When a 27 mm ball is shot into the goal of a tabletop football game, something behind the wall has to catch it, keep it and bring it to the player's fingers. Measure heights from the table and sideways from the goal's centre. The goal is 76 mm wide, from 32 to 74 mm high. Behind it is a space 34 mm deep, free from 5 mm height upwards and 121 mm to either side; its ceiling is 84 mm high near the goal and falls to 63 mm at the outer wall. That wall is 6 mm thick and has an oval opening, 72 × 40 mm, centred 78 mm to one side and 32 mm up. Shots arrive hard, and the ball must not bounce back or fall out by itself. Two are needed per game, 100,000 a year.

The ball has to lose its speed, roll 78 mm sideways and wait. One open tray does all three, moulded in HIPS with a 1.5 mm wall and 1 degree of draft so that it leaves the core.

The tray is 33.7 mm deep, 0.3 mm less than the space, and 160 mm long at its rim, which covers the goal and the opening. Its roof drops from 77 mm high at the goal to 45 mm at the outer wall, so a shot meets a slope that throws it down. The floor falls 4 degrees from both ends to the middle of the opening.

There an oval spout passes through the wall and ends flush outside. It leaves 68 × 36 mm clear for the fingers. Its lower edge stands about 7 mm above the floor, a lip that keeps the ball in. Whether the hardest shots stay in must be tested.

The part in FreeCAD (millimetres):

```python
"""Goal liner. A trough behind the goal: the ball drops into it and rolls aside to a lipped spout in the end wall."""

import FreeCAD as App
import Part
from FreeCAD import Vector
from math import radians, sin, tan

GOAL_X = 205
END_X = 251
END_BOTTOM = 5
WALL_T = 6
HAND_W, HAND_H, HAND_AT = 72, 40, (78, 32)  # opening to pick out the ball, beside the goal and out of the line of a shot
LINER_T, LINER_PLAY, LINER_R, LINER_FALL = 1.5, 0.3, 4, 4  # its floor falls by so many degrees to the opening
LINER_ENDS, BAFFLE_LOW, BAFFLE_HIGH = (-41, 119), 45, 77  # its back leans over the ball and throws it down
CHAMBER = END_X - GOAL_X - 2 * WALL_T
LINER_L = CHAMBER - LINER_PLAY
DRAFT = 1


def rounded_outline(low, corners, radius):
    """A closed wire from the sharp point low around the corners, which are rounded."""
    edges = []
    at = low
    for before, corner, after in zip([low] + corners, corners, corners[1:] + [low]):
        back = (before - corner).normalize()
        ahead = (after - corner).normalize()
        half = back.getAngle(ahead) / 2
        start = corner + back * (radius / tan(half))
        end = corner + ahead * (radius / tan(half))
        middle = corner + (back + ahead).normalize() * (radius / sin(half) - radius)
        edges += [Part.makeLine(at, start), Part.Arc(start, middle, end).toShape()]
        at = end
    edges.append(Part.makeLine(at, low))
    return Part.Wire(edges)


def liner_body(inset):
    """The liner's outside, or with its wall as inset the room in it; z = 0 lies on the end wall."""
    outlines = []
    for z, top in ((inset, BAFFLE_LOW - inset / 2), (LINER_L, BAFFLE_HIGH - 1.4 * inset)):
        drawn_in = inset + (LINER_L - z) * tan(radians(DRAFT))
        left, right = LINER_ENDS[0] + drawn_in, LINER_ENDS[1] - drawn_in
        floor = [
            Vector(x, END_BOTTOM + drawn_in + abs(x - HAND_AT[0]) * tan(radians(LINER_FALL)), z)
            for x in (left, HAND_AT[0], right)
        ]
        corners = [floor[2], Vector(right, top, z), Vector(left, top, z), floor[0]]  # all but the low point of the floor
        outlines.append(rounded_outline(floor[1], corners, LINER_R - inset))
    trough = Part.makeLoft(outlines, True, True)

    x, y = HAND_AT
    reach = (HAND_W - HAND_H) / 2
    height = LINER_L / 2 + WALL_T
    r_in = HAND_H / 2 - inset
    r_out = r_in - height * tan(radians(DRAFT))
    section = Part.makePolygon([
        Vector(x - reach, y - r_out, -WALL_T),
        Vector(x - reach, y + r_out, -WALL_T),
        Vector(x - reach, y + r_in, LINER_L / 2),
        Vector(x - reach, y - r_in, LINER_L / 2),
        Vector(x - reach, y - r_out, -WALL_T),
    ])
    spout = Part.Face(section).extrude(Vector(2 * reach, 0, 0))
    round_ends = []
    for side, turn in ((-1, 90), (1, -90)):
        centre = Vector(x + side * reach, y, -WALL_T)
        round_end = Part.makeCone(r_out, r_in, height, centre, Vector(0, 0, 1), 180)
        round_end.rotate(centre, Vector(0, 0, 1), turn)
        round_ends.append(round_end)
    spout = spout.multiFuse(round_ends).removeSplitter()
    return trough.fuse(spout)


liner = liner_body(0).cut(liner_body(LINER_T))

result = liner
Part.show(result)
```
